A wheel motor's fixed axle, 16 mm across with two flats, passes through both walls of a folded steel arm and is drawn tight by an M12 nut with up to 20 kN. This part keeps the walls from being squeezed together. They are 4 mm thick and 42.5 mm apart over their outsides, and their openings for the axle are up to 16.2 mm across. From the axle's centre there are 22 mm of flat wall upwards and 16 mm downwards. It sits under a wet-floor cleaning machine; with two in each, 4,000 are needed a year.

The clamping force must pass from wall to wall around the axle, so a plain tube is the right shape. Its length is the gap between the walls: 42.5 − 2 × 4 = 34.5 mm.

The bore of 17 mm slips over the axle with 0.5 mm all round, and is larger than the 16.2 mm openings, so the whole ring bears on steel. With 22 mm outside it stays well within the flat part of the walls.

The ring's area is π/4 × (22² − 17²) = 153 mm². At 20 kN that is 131 MPa, safe in S235.

Tube of 22 × 2.5 mm is sawn to length, and the length is the only size that matters. Tumbling takes off the burr that would otherwise stop it seating flat, and zinc plating protects it from damp.

The part in OpenSCAD (millimetres):

```openscad
// Axle spacer.

$fn = 96;

ARM_W = 42.5;

d = 22;
wall = 2.5;
length = ARM_W - 8;

eps = 0.01;

difference() {
    cylinder(d = d, h = length);
    translate([0, 0, -eps])
        cylinder(d = d - 2 * wall, h = length + 2 * eps);
}
```
